When the cabinet door closes it pushes a long bar back; allow 60 mm of travel. Your part carries that bar along. Datum: the bar's pivot axis, 19 mm above a flat steel floor.

- On the left stands a fixed flange with slots for two pins: the 5.8 mm pivot pin, and a guide pin 78 mm behind it at the same height, with a 6.04 mm press seat. The guide pin needs support on the flange side only.
- The bar is 2.5 mm thick, its mid-plane 16.45 mm from the flange. About 100 mm behind the pivot its lower edge is 5.5 mm below the axis, and it sinks 10 mm more. Keep it in line there.
- A yoke 26.5 mm wide sits over the pivot.
- At rest, a stud stops your part 10 mm ahead of the pivot, at pin height, beside the flange.
- Width at the floor: 34.5 mm.

A spring returns it with 5 to 14 N. Dry cabinet; 1,500 a year.

The part has to hold a pin on both sides of a bar and lie flat on the floor, so it is a channel: 2.5 mm S235, laser-cut, bent and zinc-plated. It is 32.5 mm wide, which leaves 27.5 mm inside for the 26.5 mm yoke and 0.2 mm to the flange.

The left wall is 107.5 mm long, because it carries both pins. Its front edge, 10 mm ahead of the pivot, meets the stop stud. The right wall supports only the far end of the pivot pin; it ends after 58 mm at the floor and after 77 mm higher up.

Pivot holes are 6 mm for the 5.8 mm pin. The guide pin's hole is reamed to 6 mm for its press seat.

At the rear the floor turns up into a tab 20.5 mm high with a 3.2 mm slot. The slot keeps the 2.5 mm bar in line and runs down through the bend, so the bar can sink.

CAD program (OpenSCAD, mm):

```openscad
// Slide. Origin at its lower left front corner: x to the right, y to the rear, z up from the floor.
// The pivot axis runs along x at y = 10, z = 19; PIN_H counts from the underside of the fixed floor, a 2.5 mm sheet on which the slide lies.

$fn = 96;

SHEET = 2.5;
BEND = 2 * SHEET;
RELIEF = 3;
SLOT = 3.2;
BORE = 6;
PIN_H = 21.5;
SLIDE_W = 32.5;
SLIDE_L = 114.5;
PIVOT_Y = 10;
GUIDE_Y = 88;
LEFT_L = 107.5;
RIGHT_L = 58;
SLIDE_LEFT = [[0, 32], [86.5, 32], [86.5, 43.5], [101.5, 43.5], [LEFT_L, 37.5]];
SLIDE_RIGHT = [[0, 29.5], [60, 29.5], [71.5, 36.5], [77, 36.5], [77, 21], [73, 21], [73, 18], [65, 18], [65, 14], [RIGHT_L, 14]];
TOE_X = 33.5;
TOE_Y = 85;
COMB_W = 20.5;  // its slot guides the door bar
COMB_H = 20.5;
COMB_CORNER = 6;
BAR_FOOT = SHEET - PIN_H;
eps = 0.01;

comb_x0 = (SLIDE_W - COMB_W) / 2;
comb_x1 = (SLIDE_W + COMB_W) / 2;

// A square bend along z: its sharp outside corner is at the origin; the legs point to +x and +y.
module bend(length, t = SHEET) {
    linear_extrude(length) {
        translate([2 * t, 2 * t])
            intersection() {
                difference() {
                    circle(2 * t);
                    circle(t);
                }
                translate([-2 * t, -2 * t]) square(2 * t);
            }
        // short legs that run into the flat sheet
        translate([2 * t, 0]) square([eps, t]);
        translate([0, 2 * t]) square([t, eps]);
    }
}

// A rectangle by its four sides.
module between(u0, u1, v0, v1) {
    translate([u0, v0]) square([u1 - u0, v1 - v0]);
}

// An upright side sheet with its pin holes, from x to x + SHEET.
module side(x, top, pins) {
    translate([x, 0, 0])
        rotate([90, 0, 90])
            linear_extrude(SHEET)
                difference() {
                    polygon(concat([[0, BEND]], top, [[top[len(top) - 1][0], BEND]]));
                    for (y = pins)
                        translate([y, -BAR_FOOT]) circle(BORE / 2);
                }
}

module base() {
    linear_extrude(SHEET) {
        between(BEND, SLIDE_W - BEND, 0, RIGHT_L);
        between(BEND, comb_x1, 0, LEFT_L);
        between(comb_x0, comb_x1, 0, SLIDE_L - BEND);
        between(comb_x1, TOE_X, RIGHT_L + RELIEF, TOE_Y);
    }
}

module comb() {
    translate([0, SLIDE_L, 0])
        rotate([90, 0, 0])
            linear_extrude(SHEET)
                polygon([
                    [comb_x0, BEND],
                    [comb_x1, BEND],
                    [comb_x1, COMB_H - COMB_CORNER],
                    [comb_x1 - COMB_CORNER, COMB_H],
                    [comb_x0 + COMB_CORNER, COMB_H],
                    [comb_x0, COMB_H - COMB_CORNER]
                ]);
}

module slide() {
    difference() {
        union() {
            base();
            side(0, SLIDE_LEFT, [PIVOT_Y, GUIDE_Y]);
            side(SLIDE_W - SHEET, SLIDE_RIGHT, [PIVOT_Y]);
            comb();
            translate([0, LEFT_L, 0])
                rotate([90, 0, 0]) bend(LEFT_L);
            translate([SLIDE_W, RIGHT_L, 0])
                mirror([1, 0, 0]) rotate([90, 0, 0]) bend(RIGHT_L);
            translate([comb_x0, SLIDE_L, 0])
                mirror([0, 1, 0]) rotate([90, 0, 90]) bend(COMB_W);
        }
        translate([(SLIDE_W - SLOT) / 2, SLIDE_L - BEND, -eps])
            cube([SLOT, 2 * BEND, COMB_H + 2 * eps]);
    }
}

slide();
```
